Two batteries, 16 kg together, stand side by side in a robot that also travels by van. Something must hold them down; five robots are built a year.

- Each battery is 168 mm wide, 260 mm long and flat on top, with 2 mm chamfers on its edges. The gap between them is 10 mm.
- Two upright M6 rods rise in that gap, 230 mm apart. They stand 10.5 mm above the battery tops and take lock nuts 7 mm high.
- Road jolts of 2 g may throw the batteries upward with 314 N in all.
- Live terminals under 25 mm boots stand at the middle of each battery's width, 89 mm from the gap's centre line. Keep well clear of them.
- There is 40 mm of free height above.
- Removed with a spanner when batteries are changed.

Between the rods the clamp is a beam: 314 N spread over 230 mm gives 9.0 N·m. A flat 1.5 mm strip 42 mm wide would see about 570 MPa and bend. Folding 15 mm flanges up along both sides raises the section modulus to about 180 mm³, and the stress falls to 51 MPa. Stainless 304 is laser cut and folded twice, with no tooling.

The web lies on the batteries and overlaps each by 16 mm. Allowing for the outer bend and the battery's chamfer, some 11 mm of flat contact is left on each side. The clamp's edge is still 55 mm from the nearest terminal boot.

With the flanges upward, the nuts sit on the web inside the channel. Web and nut take 8.5 mm of the rods' 10.5. The clamp is 256 mm long. It holds only the batteries' inner edges, so whether their outer sides stay down must be tested.

CAD program (build123d, mm):

```python
"""Battery clamp."""

from build123d import *

SIDES = (-1, 1)
CLEAR = {3: 3.4, 4: 4.5, 5: 5.5, 6: 6.6, 8: 9, 10: 11}  # ISO 273 medium
BATTERY_RAIL_Y = (-160, 70)
CLAMP_T = 1.5
CLAMP_W = 42
CLAMP_H = 15
CLAMP_LEN = 256


def folded(corners, t):
    """The section of a folded sheet. The metal lies left of the corners' path; each bend has an inner radius of t."""
    points = [Vector(p) for p in corners]
    ways = [(b - a).normalized() for a, b in zip(points, points[1:])]
    lefts = [Vector(-w.Y, w.X) for w in ways]
    other = [p + (a + b) * (t / (1 + a.dot(b))) for p, a, b in zip(points, [lefts[0], *lefts], [*lefts, lefts[-1]])]
    with BuildSketch() as section:
        with BuildLine():
            Polyline(*points, *reversed(other), close=True)
        make_face()
        for near, far, a, b in zip(points[1:], other[1:], ways, ways[1:]):
            for corner, r in zip((near, far), (2 * t, t) if a.cross(b).Z > 0 else (t, 2 * t)):
                fillet(section.vertices().sort_by_distance(corner)[0], r)
    return section.sketch


x = CLAMP_W / 2
with BuildPart() as part:
    extrude(Plane.XZ * folded([(-x, CLAMP_H), (-x, 0), (x, 0), (x, CLAMP_H)], CLAMP_T), CLAMP_LEN / 2, both=True)
    with Locations(*[(0, e * (BATTERY_RAIL_Y[1] - BATTERY_RAIL_Y[0]) / 2) for e in SIDES]):
        Hole(CLEAR[6] / 2)

result = part.part
```
